Under a pool robot a brush turns at 95 rpm to loosen algae from tile, plaster and liner, and two equal sleeves end to end form its working surface. Each sleeve slides onto a 12 mm square tube with 1.5 mm corner radii and must turn with it under 0.5 N m; from the robot's centre plane it has 156 mm of length before the end journal begins. The pool surface lies 33.5 mm from the tube's axis and the surrounding tunnel at least 37 mm; chlorine, salt and grit are constant, and 120,000 sleeves a year are wanted.

The brush has to touch the surface without scratching a liner or stalling the drive, so it needs soft blades rather than bristles. I mould the sleeve in TPE, in four jaws round a core; the blades are soft enough to strip.

Eight blades stand on a 22 mm body and reach a radius of 35 mm. That is 1.5 mm past the pool surface, so the tips bend and wipe, and 2 mm remain to the tunnel. Each blade thins from 2.1 mm at the root to 1 mm at the tip, which moves the sharpest bend from the root to about the middle of the blade.

Eleven slits, 12 mm deep, cut every blade into twelve fingers about 11 mm wide. One finger can then ride over a joint or a pebble without lifting its neighbours.

The square hole is 11.8 mm, so the sleeve grips the tube, and the square shape carries the torque. At 155 mm long it leaves 1 mm before the journal.

The model, in build123d:

```python
"""Third brush."""

import math
from build123d import *

DRAFT, LEAST_DRAFT = 1.0, 0.6
THIRD_D = 70.0
THIRD_BLADES = 8
THIRD_Y = 156.0
THIRD_TUBE = 12.0


def rect(u0, u1, v0, v1, r=0):
    return [(u0, v0, r), (u1, v0, r), (u1, v1, r), (u0, v1, r)]


def lean(depth, draft=LEAST_DRAFT):
    return abs(depth) * math.tan(math.radians(draft))


def outline(corners, plane=Plane.XY, inset=0.0):
    """A sketch through corners (u, v) or (u, v, radius), moved inward by inset."""
    points = [Vector(*c[:2]) for c in corners]
    hand = math.copysign(1, sum(a.cross(b).Z for a, b in zip(points, points[1:] + points[:1])))
    bends = []
    for k, point in enumerate(points):
        come, go = (point - points[k - 1]).normalized(), (points[(k + 1) % len(points)] - point).normalized()
        turn = math.atan2(come.cross(go).Z, come.dot(go))
        if abs(turn) < 1e-6:
            continue
        left = Vector(0, 0, 1).cross(come + go).normalized()
        point += left * (hand * inset / math.cos(turn / 2))
        radius = corners[k][2] if len(corners[k]) > 2 else 0
        radius = radius and max(radius - inset * hand * math.copysign(1, turn), 0.3)
        reach = radius * abs(math.tan(turn / 2))
        bends.append((point - come * reach, point + left * math.copysign(radius / math.cos(turn / 2) - radius, turn), point + go * reach))
    edges = []
    for (start, middle, end), after in zip(bends, bends[1:] + bends[:1]):
        if start != end:
            edges.append(Edge.make_three_point_arc(start, middle, end))
        edges.append(Edge.make_line(end, after[0]))
    return plane * Face(Wire(edges))


def prism(corners, plane, start, end, draft=0.0, inset=0.0):
    """A solid that has its outline at start and narrows by the draft toward end."""
    foot = outline(corners, plane.offset(start), inset)
    if not draft:
        return Solid.extrude(foot, plane.z_dir * (end - start))
    return Solid.make_loft([foot.outer_wire(), outline(corners, plane.offset(end), inset + lean(end - start, draft)).outer_wire()], ruled=True)


def pad(corners, plane, start, end, draft=0.0, inset=0.0, mode=Mode.ADD):
    add(prism(corners, plane, start, end, draft, inset), mode=mode)


def pocket(corners, plane, start, end, draft=0.0, inset=0.0):
    pad(corners, plane, start, end, draft, inset, Mode.SUBTRACT)


def cone(d, plane, spot, start, end, draft=0.0):
    foot = Plane(plane.from_local_coords((*spot, start)), plane.x_dir, plane.z_dir * math.copysign(1, end - start))
    depth = abs(end - start)
    return Solid.make_cone(d / 2, d / 2 - lean(depth, draft), depth, foot) if draft else Solid.make_cylinder(d / 2, depth, foot)


def bosses(d, plane, spots, start, end, draft=DRAFT):
    add([cone(d, plane, spot, start, end, draft) for spot in spots])


def ring_of(solid, count, mode=Mode.ADD, first=0.0):
    add([solid.rotate(Axis.Z, first + 360 * k / count) for k in range(count)], mode=mode)


CENTRE = [(0, 0)]

half, length, slits = THIRD_TUBE / 2 - 0.1, THIRD_Y - 1, 12
with BuildPart() as brush:
    bosses(22, Plane.XY, CENTRE, 0, length, 0)
    blade = prism([(9, -1.1), (THIRD_D / 2, -0.5), (THIRD_D / 2, 0.5), (9, 1.1)], Plane.XY, 0, length)
    blade -= [prism(rect(THIRD_D / 2 - 12, THIRD_D, -2, 2), Plane.XY, k * length / slits - 0.8, k * length / slits + 0.8) for k in range(1, slits)]
    ring_of(blade, THIRD_BLADES)
    pocket(rect(-half, half, -half, half, 1.5), Plane.XY, 0, length)

result = brush.part
```
